The bell of a trumpet is thin and long, and needs tying to the tube beside it, well forward of the valves.

Use the slide tube's axis as x. The tube is 13.5 mm outside. The bell's axis is parallel to it, 46 mm away. Attach near x = 0 on the tube and near x = 54 mm on the bell, where the bell is about 21.5 mm outside and widens by roughly 1 mm in 20. The bell's wall is 0.5 mm and mustn't be dented or pulled out of shape.

When the player pushes on the mouthpiece, up to 50 N passes through this tie along x; a second tie takes the rest. It is visible, handled daily, and fixed permanently. Quantity: 1,000 a year.

Because the two attachment points are 54 mm apart along the tubes, the brace is a Z: a 4.5 mm rod that lies nearly flat at each end and slants across between. The rod runs into its feet at a shallow angle, which spreads the load along them.

Each foot is a 1.2 mm thick diamond, hollowed to its own tube. The one on the slide tube is 28 x 9 mm. The one on the bell is 40 x 14 mm, larger because the wall under it is thin, and its hollow follows the bell's taper.

The slanted part spans about 25 mm across. With both ends held, 50 N bends it with 50 x 25 / 2 = 625 N mm, or 70 MPa, against a yield of about 120 MPa.

Rod and feet are investment-cast in one piece in CC754S brass, soft-soldered in place and silver-plated.

The model, in CadQuery:

```python
"""Front brace."""

from math import cos, radians, sin

import cadquery as cq

WALL = 0.5
SLEEVE = 13.5
FOOT = 1.2                                  # thickness of the diamond feet
LEAD_Y = -20
BELL_Y = 26
BELL = 122
RIM_X = 318
RIM_WIRE = 1.6
RIM_SLOPE = 72
BELL_X, BELL_BORE = -100, 12.3              # where the bell meets its bow, and its bore there
FLARE = [(BELL_BORE, BELL_X), (14.2, -56), (16.8, 37), (20.1, 118), (24.6, 190), (32.5, 244),
         (39.5, 268), (52, 290), (72, 305), (92, 313.5)]
RIM_R = BELL / 2 - WALL - RIM_WIRE / 2
Z_ROD = 4.5


def polar(r, angle):
    return cq.Vector(r * cos(radians(angle)), r * sin(radians(angle)), 0)


def pipe(points, d, radius):
    path = cq.Wire.makePolygon([cq.Vector(x, y, 0) for x, y in points]).fillet(radius)
    start, towards = (cq.Vector(x, y, 0) for x, y in points[:2])
    return (
        cq.Workplane(cq.Plane(origin=start, xDir=(0, 0, 1), normal=towards - start))
        .circle(d / 2)
        .sweep(cq.Workplane(obj=path))
    )


def seat(d, length):
    """The tube along x that a foot lies on; d is its diameter at both ends of the length."""
    return (
        cq.Workplane("XY")
        .polyline([(-length / 2, 0), (length / 2, 0), (length / 2, d[1] / 2), (-length / 2, d[0] / 2)])
        .close()
        .revolve(360, (0, 0, 0), (1, 0, 0))
    )


def diamond_foot(d, length, width):
    """A diamond wrapped on the +y side of a seat."""
    return (
        cq.Workplane("XZ")
        .polyline([(-length / 2, -0.7), (0, -width / 2), (length / 2, -0.7),
                   (length / 2, 0.7), (0, width / 2), (-length / 2, 0.7)])
        .close()
        .extrude(-20)
        .intersect(seat((d[0] + 2 * FOOT, d[1] + 2 * FOOT), length))
    )


def tube_under(d, length, past=4):
    more = (d[1] - d[0]) * past / length
    return seat((d[0] - more, d[1] + more), length + 2 * past)


def flare():
    """The bell's inside profile as (r, x), from the bow to the rim wire."""
    lip = cq.Vector(RIM_R, RIM_X, 0) + polar(RIM_WIRE / 2 + WALL, 180 - RIM_SLOPE)
    ways = [polar(1, 89), polar(1, 90 - RIM_SLOPE)]
    return cq.Edge.makeSpline([*(cq.Vector(d / 2, x, 0) for d, x in FLARE), lip], tangents=ways)


def bell_d(x):
    """Outside diameter of the bell."""
    curve = flare()
    low, high = 0.0, 1.0
    for _ in range(40):
        middle = (low + high) / 2
        way = curve.tangentAt(middle)
        point = curve.positionAt(middle) + cq.Vector(way.y, -way.x, 0) * WALL
        if point.y < x:
            low = middle
        else:
            high = middle
    return 2 * point.x


def facing(body, x, y):
    return body.rotate((0, 0, 0), (1, 0, 0), 180).translate((x, y, 0))


SPAN = BELL_Y - LEAD_Y
Z_BRACE = (73, 127)                         # x of the feet on the slide tube and on the bell, from the middle valve; the brace is drawn from the first foot

near, near_long, near_wide = (SLEEVE, SLEEVE), 28, 9
far_long, far_wide = 40, 14
far = (bell_d(Z_BRACE[1] - far_long / 2), bell_d(Z_BRACE[1] + far_long / 2))

x, y0, y1 = Z_BRACE[1] - Z_BRACE[0], near[0] / 2, SPAN - far[0] / 2
line = [(-near_long / 4, y0 - 1.4), (near_long / 2 - 1, y0 + 2), (x - far_long / 2, y1 - 1.6),
        (x + far_long / 3, SPAN - far[1] / 2 + 1.4)]

# the rod with its feet, hollowed to lie on their tubes
result = (
    pipe(line, Z_ROD, radius=5)
    .union(diamond_foot(near, near_long, near_wide))
    .union(facing(diamond_foot(far, far_long, far_wide), x, SPAN))
    .cut(tube_under(near, near_long))
    .cut(facing(tube_under(far, far_long), x, SPAN))
)
```
